One end of a substation kiosk is closed by two fixed, insulated panels. This part is a panel's inner face, seen from the operating corridor.

Sizes are measured inward from the panel's outer face.

- The outer skin is an open tray of 1.5 mm galvanised steel. Its inside measures 1,301 x 1,932 mm, and its edges end at 28 mm.
- The finished inner face lies at 40 mm, where it meets the posts, sill and header of the frame.
- A stone wool slab, 1,144 x 1,800 x 30 mm, goes between skin and liner.
- A 0.2 kg lamp with a magnetic foot must hold anywhere on the inner face.
- The panel never opens and has no vents.
- People lean on it; the air may be damp.
- Yearly need: 400.

A flat sheet at 40 mm would hang about 11 mm clear of the skin's edge, with nothing to join. So the liner is a tray too, facing the other way and nested in the skin.

Its outside is 1,301 x 1,932 mm, the skin's inside. The flanges are 24 mm deep: they reach from 40 back to 16 mm and overlap the skin's by 12 mm, enough for stitch welds all round. The hollow between the two faces is 37 mm deep and takes the 30 mm slab without crushing it.

The material is galvanised steel, 1.2 mm thick. It welds to the skin, can be coated with it, and holds the lamp's magnet, which aluminium would not. The four flanges stiffen the large face against a leaning shoulder.

Laser cutting and four folds make it. The web stays whole, as nothing passes through this panel.

The model, in build123d:

```python
"""Wide end panel liner. y = 0 lies 7 mm inward of the panel's outer face: the inner face, at 40 mm in the panel, is drawn at y = 33."""

from build123d import *

def about(size, middle=0):
    return middle - size / 2, middle + size / 2


def row(count, pitch, middle=0):
    return [middle + (k - (count - 1) / 2) * pitch for k in range(count)]


def grid(first, second):
    return [(a, b) for a in first for b in second]


def border(first, second):
    return [(a, b) for a, b in grid(first, second) if a in (first[0], first[-1]) or b in (second[0], second[-1])]


SKIN_T = 1.5
LINER_T = 1.2
BEND_RADIUS = 3
PILOT = 3.8
LEAF = 650
GAP = 4
LEAF_DEPTH = 33
LEAF_Z = (160, 2095)
REBATE_Z = (190, 2062)
WIDE_PANEL = 2 * LEAF + GAP
VENT_Z = 516
WALL_COLUMNS = row(6, 154)
WALL_SCREENS = (WALL_COLUMNS[1], WALL_COLUMNS[4])
LOCK_IN = 82
SPINDLE_Z = 1190
LOCK_SCREWS_Z = (1085, 1110)
BOLT_IN = 52
BOLT_CASE = 185
FAN_Z = 1735
FAN_BOX = 380
FAN_D = 290
FAN_SCREWS, FAN_BOX_SCREWS = grid(about(290), about(290)), grid(about(FAN_BOX + 34), about(320))
ACCESS, ACCESS_Z, ACCESS_BAR = (520, 725), 1076, 64
ACCESS_BOLTS = border([-228, *row(4, 96), 228], row(8, 94))
CUT = Mode.SUBTRACT


def push(sketch, axis, span, mode=Mode.ADD, at=Location()):
    """Extrudes a sketch over a span."""
    plane = {"X": Plane.YZ.offset(min(span)), "Y": Plane.XZ.offset(-max(span)), "Z": Plane.XY.offset(min(span))}[axis]
    plane = Plane(at * plane.location)
    extrude(plane * sketch, amount=abs(span[1] - span[0]), dir=plane.z_dir, mode=mode)


def rod(d, axis, span, spots=((0, 0),), mode=Mode.ADD):
    with BuildSketch() as sketch:
        with Locations(*spots):
            Circle(d / 2)
    push(sketch.sketch, axis, span, mode)


def drill(d, axis, span, spots=((0, 0),)):
    rod(d, axis, span, spots, CUT)


def pad(size, axis, span, spots=((0, 0),), radius=0, turn=0, mode=Mode.ADD):
    with BuildSketch() as sketch:
        with Locations(*spots):
            if radius * 2 == min(size):
                SlotOverall(max(size), min(size), rotation=turn + 90 * (size[1] > size[0]))
            elif radius:
                RectangleRounded(*size, radius, rotation=turn)
            else:
                Rectangle(*size, rotation=turn)
    push(sketch.sketch, axis, span, mode)


def window(size, axis, span, spots=((0, 0),), radius=0, turn=0):
    pad(size, axis, span, spots, radius, turn, CUT)


def bent(points, t, axis, span, radius=None, at=Location()):
    """A bent strip. One face follows the points; the metal lies to their left, or to their right if t is negative. Inside radius: one thickness."""
    points, radius = [Vector(p) for p in points], radius or abs(t)
    ways = [(b - a).normalized() for a, b in zip(points, points[1:])]
    lefts = [Vector(-way.Y, way.X) for way in ways]
    edges = [Edge.make_line(points[k], points[k] + lefts[k] * t) for k in (0, -1)]
    for off in (0, t):
        last = points[0] + lefts[0] * off
        for corner, a, b in zip(points[1:], lefts, lefts[1:]):
            reach = max(t, 0) + radius if a.cross(b).Z > 0 else min(t, 0) - radius
            centre = corner + (a + b) * (reach / (1 + a.dot(b)))
            arc = [centre + left * (off - reach) for left in (a, (a + b).normalized(), b)]
            edges += [Edge.make_line(last, arc[0]), Edge.make_three_point_arc(*arc)]
            last = arc[2]
        edges.append(Edge.make_line(last, points[-1] + lefts[-1] * off))
    push(Face(Wire(edges)), axis, span, at=at)


def tray(x, y, z, t, web, without="", radius=BEND_RADIUS):
    """A folded tray within outside spans: its web on one side ("-Y"), a flange on each side round it but those left out ("+Z -Z")."""
    box, deep, radius = dict(zip("XYZ", map(sorted, (x, y, z)))), web[1], max(radius, t)
    face, tip = box[deep] if web[0] == "-" else box[deep][::-1]
    first, second = [axis for axis in "XYZ" if axis != deep]
    for across, along in ((first, second), (second, first)):
        low, high = box[across]
        points = [(low, tip)] * ("-" + across not in without) + [(low, face), (high, face)] + [(high, tip)] * ("+" + across not in without)
        span = box[along][0] + (radius + t) * ("-" + along not in without), box[along][1] - (radius + t) * ("+" + along not in without)
        side = t if tip > face else -t
        if across > deep:
            points, side = [p[::-1] for p in points], -side
        bent(points, side, along, span, radius)


def from_hinge(distance, hand, wide=LEAF):
    return hand * (distance - wide / 2)


def pivot_notches(hand, wide, deep):
    """The top and bottom flanges stop short of the pivots' bushes."""
    window((36, 2 * deep), "Y", (0, LEAF_DEPTH), grid([from_hinge(0, hand, wide)], LEAF_Z))


def shoot_bolt_places():
    """Top and bottom bolt on a right-hand leaf; a bolt's origin is the mouth of its case."""
    return [Pos(BOLT_IN - LEAF / 2, LEAF_DEPTH, z) * Rot(0, turn, 0) for z, turn in ((REBATE_Z[1] - 12, 0), (REBATE_Z[0] + 12, 180))]


def case_screws(length):
    return [(-13, -12), (13, 8 - length)]


def screws_under(places, spots):
    return [((place * Pos(x, 0, z)).position.X, (place * Pos(x, 0, z)).position.Z) for place in places for x, z in spots]


wide = WIDE_PANEL
lock = 0
bolts = False
fan = False
access = False

face = LEAF_DEPTH - LINER_T, LEAF_DEPTH
with BuildPart() as p:
    tray(about(wide - 2 * SKIN_T), (LEAF_DEPTH - 24, LEAF_DEPTH), (LEAF_Z[0] + SKIN_T, LEAF_Z[1] - SKIN_T), LINER_T, "+Y")
    if lock or fan:
        pivot_notches(lock or -1, wide, SKIN_T + LINER_T + BEND_RADIUS)
    if lock:
        x = lock * (wide / 2 - LOCK_IN)
        drill(20, "Y", face, [(x, SPINDLE_Z)])
        drill(5.5, "Y", face, grid([x], LOCK_SCREWS_Z))
    if bolts:
        drill(PILOT, "Y", face, screws_under(shoot_bolt_places(), case_screws(BOLT_CASE)))
    if fan:
        drill(FAN_D, "Y", face, [(0, FAN_Z)])
        drill(PILOT, "Y", face, [(x, FAN_Z + z) for x, z in FAN_SCREWS + FAN_BOX_SCREWS])
    elif wide != WIDE_PANEL:
        window((370, 400), "Y", face, grid([0] if wide == LEAF else WALL_SCREENS, [VENT_Z]), 10)
    if access:
        window([size - 2 * ACCESS_BAR for size in ACCESS], "Y", face, [(0, ACCESS_Z)])
        drill(9, "Y", face, [(x, ACCESS_Z + z) for x, z in ACCESS_BOLTS])

result = p.part
```
